Design the end segment of a prosthetic little finger: the part that is seen, and that presses on objects through a rubber pad.

Datum: middle joint pin; tip toward −x, palm toward +y.
- Core: a metal lever, 4 thick and 4.4 deep, with a round end at x=−16. Its crank eye, radius 2.2, sits at −2.9/3.1.
- Two links grip the crank pin at z=±3.3 to ±4.3. In a fist they lie beside the lever.
- The first segment ends in a ball of 6.5 radius round the pin. The joint bends from 2 to 100 degrees.
- Pad: oval, 12.4 × 8 and 3.3 high, with a flat back; it should cover palm side and tip.
- Whole segment within 35 mm of the pin.
- There is no further joint, yet the finger must curl round a handle.
- Loads: 20 N at the pad, 57.5 N close to the joint. 120 a year, in the wearer's colour.

With no third joint, the curl has to be in the shape: the last few millimetres lean toward the palm by about 44 degrees. This keeps a handle from slipping off. A curved body with a blind slot and a hollow end is simple to print in nylon powder and would be awkward to mould.

The slot for the lever is 0.1 mm larger all round and ends 16.05 mm from the pin. The shell is pushed on from the tip end and bonded along the 9 mm of tail that lie beyond the joint's hollow, so the metal carries the bending.

At the joint a hollow of 6.95 mm radius runs 0.45 mm clear of the first segment's ball. The palm side is cut back at an angle, so that the segments can fold to 100 degrees. Two small side pockets take the links in a fist.

The pad sits on a flat tilted 20 degrees toward the tip, in an oval recess 12.6 × 8.2 mm. Only toward the joint does the recess have a solid edge, about 1.6 mm high; beside the middle of the pad it thins to nothing, and at the tip it runs out. So the glue takes the sideways push: even 20 N on the pad's 78 mm² is only 0.26 MPa, which a glue for rubber and nylon holds. The thin edges are rubbed off before painting. On the back, a nail is sunk 0.35 mm.

CAD program (CadQuery, mm):

```python
"""Little fingertip."""

import math
import cadquery as cq

WHEEL_W = 4.1
RUNNING = 0.05
ANCHOR_R, ANCHOR_ANGLE, CRANK_R = 4.6, 47, 4.3
BEAM_T = 1.2
LINK_T = 1
LEVER_T = 4
LEVER_TAIL = 16
LEVER_W = 4.4
BEAM_Z = WHEEL_W / 2  # the first segment's two metal beams begin here, and the links lie outside them
LINK_Z = BEAM_Z + BEAM_T + RUNNING
LINK_ROOM = LINK_Z + LINK_T + 0.3
TIP_PAD, TIP_PAD_TILT, TIP_PAD_SINK = (12.4, 8), 20, 2.9
NAIL, NAIL_DEPTH = (11, 7), 0.35
BONE, FLEX, BEND, CRANK, TRAVEL, BALL = 24, 29, 52, 99, (-40, 50), 6.5
TIP = [(-9, 0, 0.2, 6, 6), (-14, 0, 0.4, 5.6, 5.6), (-18, 0.4, 0.6, 5.2, 5.3), (-21.5, 2.6, 1, 4.5, 4.8), (-25, 6, 1.4, 4.1, 4.6)]


def even(rows, count):
    """Rows at even steps, on curves that pass through the given ones and never overshoot them."""
    steps = [max(abs(v - u) for u, v in zip(a, b)) for a, b in zip(rows, rows[1:])]
    rates = [[(v - u) / h for u, v in zip(a, b)] for a, b, h in zip(rows, rows[1:], steps)]
    slopes = [rates[0], *([2 * p * q / (p + q) if p * q > 0 else 0 for p, q in zip(a, b)] for a, b in zip(rates, rates[1:])), rates[-1]]
    out = []
    for i in range(count):
        s, k = i * sum(steps) / (count - 1), 0
        while k < len(steps) - 1 and s > steps[k]:
            s, k = s - steps[k], k + 1
        t, h = s / steps[k], steps[k]
        out.append([(1 + 2 * t) * (1 - t) ** 2 * a + t * (1 - t) ** 2 * h * p + t * t * (3 - 2 * t) * b + t * t * (t - 1) * h * q
                    for a, b, p, q in zip(rows[k], rows[k + 1], slopes[k], slopes[k + 1])])
    return out


def closed_curve(points):
    return cq.Wire.assembleEdges([cq.Edge.makeSpline(points, periodic=True, parameters=list(range(len(points) + 1)))])


def oval(centre, u, v, count=12):
    """An oval with the half axes u and v."""
    return closed_curve([centre + u * math.cos(math.tau * k / count) + v * math.sin(math.tau * k / count) for k in range(count)])


def digit(spine, end, grow=0.0, count=16):
    """A finger's body along a spine of rows (x, y, z, half thickness, half width); end is the depth of its dome."""
    rows, stations = even(spine, count), []
    for k, (x, y, z, thick, wide) in enumerate(rows):
        a, b = rows[max(k - 1, 0)], rows[min(k + 1, count - 1)]
        stations.append((cq.Vector(x, y, z), cq.Vector(b[0] - a[0], b[1] - a[1], 0).normalized(), thick + grow, wide + grow))

    centre, way, thick, wide = stations[-1]
    for degrees in (17, 34, 51, 68, 84):
        a = math.radians(degrees)
        stations.append((centre + way * ((end + grow) * math.sin(a)), way, thick * math.cos(a), wide * math.cos(a)))

    turn = math.radians(20)  # the surface's seam lies off the planes that cut it
    ovals = []
    for centre, way, thick, wide in stations:
        across, up = cq.Vector(way.y, -way.x, 0) * thick, cq.Vector(0, 0, wide)
        ovals.append(oval(centre, up * math.cos(turn) + across * math.sin(turn), across * math.cos(turn) - up * math.sin(turn)))
    return cq.Workplane(obj=cq.Solid.makeLoft(ovals))


def polar(radius, degrees):
    return radius * math.cos(math.radians(degrees)), radius * math.sin(math.radians(degrees))


ANCHOR = polar(ANCHOR_R, 180 + ANCHOR_ANGLE)


def link_ends():
    """The link's two pins, measured from the knuckle pin, with the finger as drawn."""
    joint, crank = cq.Vector(polar(BONE, 180 - FLEX)), cq.Vector(polar(CRANK_R, 180 - FLEX - CRANK))
    return cq.Vector(ANCHOR), joint + crank


def tip_end():
    """A plane in the middle of a fingertip's dome: X toward the tip, Z toward the pad."""
    way = (cq.Vector(*TIP[-1][:3]) - cq.Vector(*TIP[-2][:3])).normalized()
    return cq.Plane(origin=TIP[-1][:3], xDir=way, normal=cq.Vector(way.y, -way.x, 0))


def tip_pad_plane():
    tilt = cq.Location((0, 0, 0), (0, 1, 0), TIP_PAD_TILT)
    return cq.Plane(cq.Location(tip_end()) * tilt * cq.Location((-1.7, 0, TIP[-1][3] - TIP_PAD_SINK)))


def tip_skin(grow=0.0):
    return digit([(0, 0, 0, BALL + 0.1, BALL + 0.1), *TIP], end=TIP[-1][4], grow=grow)


def bend_at(knuckle):
    start, end = link_ends()
    reach = cq.Vector(polar(BONE, 180 - FLEX - knuckle)) - start
    corner = math.acos((reach.Length ** 2 + CRANK_R ** 2 - (end - start).Length ** 2) / (2 * reach.Length * CRANK_R))
    crank = 180 - math.degrees(corner) + math.degrees(math.atan2(reach.y, -reach.x)) - FLEX - knuckle
    return BEND + crank - CRANK


def crease():
    """Half the angle left between the two segments in a fist."""
    return (180 - bend_at(TRAVEL[1])) / 2 - 0.5


wedge = polar(30, 180 - crease() - 2)
crank_pin = polar(CRANK_R, 180 - CRANK + BEND)

part = (
    tip_skin()
    .cut(cq.Workplane("XY").box(9, 24, 24).translate((0.5, 0, 0)))
    .cut(cq.Workplane("XY").polyline([(0, 0), wedge, (0, 30)]).close().extrude(12, both=True))
    .cut(cq.Workplane("XY").sphere(BALL + 0.45))
    .cut(cq.Workplane("XY").center(*crank_pin).circle((LEVER_W + 0.5) / 2).extrude(LINK_ROOM, both=True))
)

# the links lie here in a fist
link_room = cq.Workplane("XY", origin=(-5.2, 4.2, LINK_Z - 0.3)).circle(2).extrude(LINK_ROOM - 0.05 - (LINK_Z - 0.3))
part = part.cut(link_room).cut(link_room.mirror("XY"))

lever_room = (
    cq.Workplane("XY")
    .box(LEVER_TAIL + 0.05, LEVER_W + 0.2, LEVER_T + 0.2)
    .translate((-(LEVER_TAIL + 0.05) / 2, 0, 0))
    .edges("|Z and <X")
    .fillet(2.2)
)
part = part.cut(lever_room)

pad = cq.Workplane(tip_pad_plane()).ellipse(TIP_PAD[0] / 2 + 0.1, TIP_PAD[1] / 2 + 0.1).extrude(6)
part = part.cut(pad)

nail = cq.Workplane(tip_end()).center(-1.5, 0).slot2D(*NAIL).extrude(-9).cut(tip_skin(-NAIL_DEPTH))
result = part.cut(nail)
```
